A suction gripper's aluminium plate is bolted to a robot's tool flange. It must return to the same centre each time it is taken off and put back. Another pin sets its angle, and four screws carry the load; this part only centres.

- Datum: the flange's front face, on which the plate lies.
- The flange has a round recess on its axis, 20 H7 and 3 mm deep.
- In the floor of that recess is an M4 grease plug, which should be reachable with the gripper in place.
- The plate is 4.76 mm thick, with a reamed 12 mm hole on the same axis.
- The part stays in the plate when the gripper comes off, and must not stand out on the far side.
- Grippers are changed by hand, often and not gently.
- 4,000 a year.

Frequent changes wear the surface that slides, so the pilot is steel, 42CrMo4, and not a boss of the soft plate. It is a small stepped bush, turned from bar.

The large end is 19.98 mm across and slides into the 20 mm recess by hand. It is 2.5 mm high, which leaves 0.5 mm below it, so the plate always lands on the flange face and not on the pilot.

The small end is 12.04 mm across, pressed into the plate's 12 mm hole with 0.04 mm of interference. The step between the two rests against the plate and sets the depth. At 4.5 mm long, the small end stops 0.26 mm short of the plate's far side.

A 6 mm hole runs through the middle, so a key reaches the M4 grease plug without removing the gripper. Chamfers of 0.3 mm guide both ends in.

CAD program (build123d, mm):

```python
"""Gripper pilot."""

from typing import NamedTuple
from build123d import *

BREAK = 0.3
SLIDE = 0.02
GRIP = 0.02
TOOL_RECESS = 20
TOOL_RECESS_H = 3
GRIPPER_BORE = 12  # for the pilot


def polygon(points):
    return Face(Wire.make_polygon(points))


def broken(profile, size=BREAK):
    """An anticlockwise (radius, z) profile with a chamfer on each square outside corner."""
    points = []
    for a, b, c in zip(profile[-1:] + profile[:-1], profile, profile[1:] + profile[:1]):
        come, go = Vector(b) - Vector(a), Vector(c) - Vector(b)
        if b[0] > 0 and come.normalized().cross(go.normalized()).Z > 0.99 and min(come.length, go.length) > 2.4 * size:
            points += [tuple(Vector(b) - come.normalized() * size)[:2], tuple(Vector(b) + go.normalized() * size)[:2]]
        else:
            points.append(b)
    return points


def turned(profile, at=Location(), mode=Mode.ADD):
    """Revolves a (radius, z) profile."""
    return revolve(at * (Plane.XZ * polygon(profile)), Axis.Z.located(at), mode=mode)


def machine(cuts):
    """Takes the machined features off the part that is being built."""
    for cut in cuts:
        add(cut.solids(), clean=False, mode=Mode.SUBTRACT)


class Turned(NamedTuple):
    profile: list
    cuts: list = []
    grooves: list = []  # radius of the floor, from z, to z


def sliding(d):
    return (d - SLIDE) / 2


GRIPPER_PILOT = Turned([(3, 0.5 - TOOL_RECESS_H), (sliding(TOOL_RECESS), 0.5 - TOOL_RECESS_H), (sliding(TOOL_RECESS), 0), (GRIPPER_BORE / 2 + GRIP, 0), (GRIPPER_BORE / 2 + GRIP, 4.5), (3, 4.5)])
piece = GRIPPER_PILOT

with BuildPart() as part:
    turned(broken(piece.profile))
    for r, z0, z1 in piece.grooves:
        turned([(r, z0), (r + 2, z0), (r + 2, z1), (r, z1)], mode=Mode.SUBTRACT)
    machine(piece.cuts)

result = part.part
```
